When the owner pulls the dust bin out of our robot vacuum, dirt must not fall back through the inlet. I want a flap that hangs shut by its own weight and is blown open by the incoming air.

Measure from the hinge axis, which is level and centred on the inlet. The inlet is 52 mm wide and reaches from 8.5 to 22.5 mm below the axis. The flat seat round it ends 4 mm below the axis. There it lies 1.1 mm ahead of the axis, and its draft brings it to 0.9 mm at the floor. Above the seat, the front wall lies 2.6 mm ahead. The bin's floor is 25 mm below, a tray 2.5 mm above, and the side walls are 32.6 mm to each side. Two steel pins, 2 mm thick, stick out of the walls and end 22.8 mm from the middle. The flap must swing 90 degrees inward. The fan can pull 2,300 Pa, but the flap should take next to none of it. Fine dust and hair pass all day. 100,000 a year.

Light weight matters most, since the air has to hold the flap up. A plain ABS plate 55.4 mm wide, 24 mm long and 1.8 mm thick weighs under 3 g with its hinge. Held open at 60 degrees it needs about 0.26 N·mm. The plate then reaches only 12.8 mm below the axis, so just the top 4.3 mm of the incoming stream strikes it: 224 mm², some 20 mm out along the plate, at 30 degrees. That holds it up once the stream's velocity pressure is about 60 Pa, at 10 m/s. That is about 3% of the suction, which is still little.

The plate overlaps the inlet by 1.7 mm at the sides and 1.5 mm at the bottom, clears the floor by 1 mm, and hangs 0.2 mm off the seat's top edge. The seat's draft leaves only 0.03 mm at the plate's lower edge, so the plate may rest there; it still swings inward freely.

Two barrels, 4.4 mm across, carry 2.2 mm bores for the pins. They fit under the tray and above the seat, with 0.4 mm to the wall in front and at each end. The bores are closed at their inner ends, which keeps dust out there and stops a loose pin from wandering inward. The mould parts through the hinge, and two slides core the bores.

The model, in build123d:

```python
"""Inlet flap. It hangs on two pins in closed bores.

Drawn lying flat: the hinge axis is the X axis, -Y points down when the flap hangs, and +Z faces the seat.
"""

import math
from build123d import *

SIDES = (1, -1)  # left, right
DRAFT = 0.5
WALL = 3  # chassis and top shell
REAR_Z = 18
PORT = (52, 14)  # both air ports of the bin
MOUTH_Y = 48
GASKET_GAP = 3.6
BIN_Z = REAR_Z + WALL
BIN_NOSE_HALF = 35
BIN_NOSE_Y = MOUTH_Y + GASKET_GAP - 0.2
HINGE_PIN = (2, 12)  # of lid and flap
FLAP_PIVOT, FLAP_T, FLAP_BARREL = (BIN_NOSE_Y + 5, 48), 1.8, 4.4  # y, z
CUT = Mode.SUBTRACT


def disc(d, at=(0, 0)):
    return Face(Wire.make_circle(d / 2, Plane(origin=(at[0], at[1], 0))))


def prism(sketch, z0, z1, draft=DRAFT):
    """The sketch, laid at z0 and drawn to z1; it narrows on the way by the draft."""
    way, solids = math.copysign(1, z1 - z0), []
    for face in sketch.faces():
        solid = Solid.extrude(Pos(Z=z0) * face, (0, 0, z1 - z0))
        if draft:
            walls = [f for f in solid.faces() if abs(f.normal_at().Z) < 0.5]
            solid = solid.draft(walls, Plane(origin=(0, 0, z0), z_dir=(0, 0, way)), draft)
        solids.append(solid)
    return solids[0] if len(solids) == 1 else Compound(solids)


def slab(sketch, z0, z1):
    return prism(sketch, z0, z1, 0)


def across(sketch, x0, x1):
    """A side view (y, z) drawn along x."""
    return Plane.YZ * slab(sketch, x0, x1)


end, floor = BIN_NOSE_HALF - 2.8, BIN_NOSE_HALF - 0.5 - HINGE_PIN[1]
with BuildPart() as flap:
    with BuildSketch():
        RectangleRounded(PORT[0] + 3.4, FLAP_PIVOT[1] - BIN_Z - 3, 1, align=(Align.CENTER, Align.MAX))
    extrude(amount=FLAP_T / 2, both=True)
    add([across(disc(FLAP_BARREL), s * (floor - 1.5), s * end) for s in SIDES])
    add([across(disc(HINGE_PIN[0] + 0.2), s * floor, s * end) for s in SIDES], mode=CUT)

result = flap.part
```
